- Fixes a cargo tray to a round rail under a drone, so that it neither lifts nor slides. The load's weight passes straight from tray to rail.
- Datum: the rail's axis. The rail is 18 mm in diameter; the tray's underside touches it, 9 mm above the axis.
- The tray is 2.5 mm thick and has countersunk holes for M3 x 10 screws, 14 mm either side of the axis.
- Straps and leg clamps leave 20 mm along the rail on each side of the screws. A crate may stand 37 mm below the axis.
- Six of these share 490 N sideways.
- Outdoor use. 1,200 a year.

The piece is a small U under the rail, milled from 6061-T6 bar and anodised. It is 38 mm wide and 10 mm thick along the rail, with 6.9 mm of metal below the tube and rounded lower corners.

A drawn tube can be 0.1 mm over its size, and would jam in a U exactly as wide as the rail. Bore and slot are therefore 18.2 mm wide (+0.1/0).

Its top is drawn 0.5 mm short of the tray; the saddle rises 0.1 mm to meet the tube, which leaves a gap of about 0.4 mm. The screws can therefore draw the tray down and grip the rail between tray and saddle; if the two met first, the rail would stay loose. Two M3 screws at a modest 1 kN each give about 600 N of friction over both faces, against 82 N asked.

The floor below the tube must bear that pull. Each screw stands 14 mm from the middle, so 1 kN can bend the floor with 14 N m. In a section of 10 x 3 mm that would be about 930 MPa, and 6061-T6 yields at about 276 MPa. The tube's sides stand 0.1 mm clear of the legs, and can't be relied on to prop them. The floor is therefore 6.9 mm thick: the stress stays under 180 MPa, and the saddle ends 21 mm above the crate.

The threads are blind and 9 mm deep. After the tray and the gap a 10 mm screw reaches 7 mm into them, which is more than twice its diameter.

The model, in CadQuery:

```python
"""Saddle. About the rail's axis; it stops short of the tray, so that its screws draw the tray onto the rail."""

import cadquery as cq

PITCH = {3: 0.5, 4: 0.7, 5: 0.8, 8: 1.25}
RAIL_D = 18
RAIL_PLAY = 0.2  # a drawn tube can be 0.1 over its size
SADDLE_PITCH = 28
SADDLE_W = 38
SADDLE_T = 10
SADDLE_UNDER = 16  # leaves a floor that bears the screws' pull
SADDLE_TAP = 9
CLAMP_GAP = 0.5


def drill(body, d, depth, mouths):
    holes = cq.Workplane("XY").pushPoints(mouths).circle(d / 2).extrude(-depth)
    return body.cut(holes)


def tap(body, d, depth, mouths):
    """A blind thread, with the tap drill three pitches deeper."""
    body = drill(body, d, depth, mouths)
    return drill(body, d - PITCH[d], depth + 3 * PITCH[d], mouths)


top = RAIL_D / 2 - CLAMP_GAP
bore_r = (RAIL_D + RAIL_PLAY) / 2

channel = (
    cq.Workplane("YZ")
    .moveTo(-bore_r, RAIL_D)
    .lineTo(-bore_r, 0)
    .threePointArc((0, -bore_r), (bore_r, 0))
    .lineTo(bore_r, RAIL_D)
    .close()
    .extrude(SADDLE_T, both=True)
)
saddle = (
    cq.Workplane("XY")
    .box(SADDLE_T, SADDLE_W, top + SADDLE_UNDER, centered=(True, True, False))
    .translate((0, 0, -SADDLE_UNDER))
    .faces("<Z")
    .edges("|X")
    .fillet(9)
    .cut(channel)
)
saddle = tap(saddle, 3, SADDLE_TAP, [(0, s * SADDLE_PITCH / 2, top) for s in (-1, 1)])

result = saddle
```
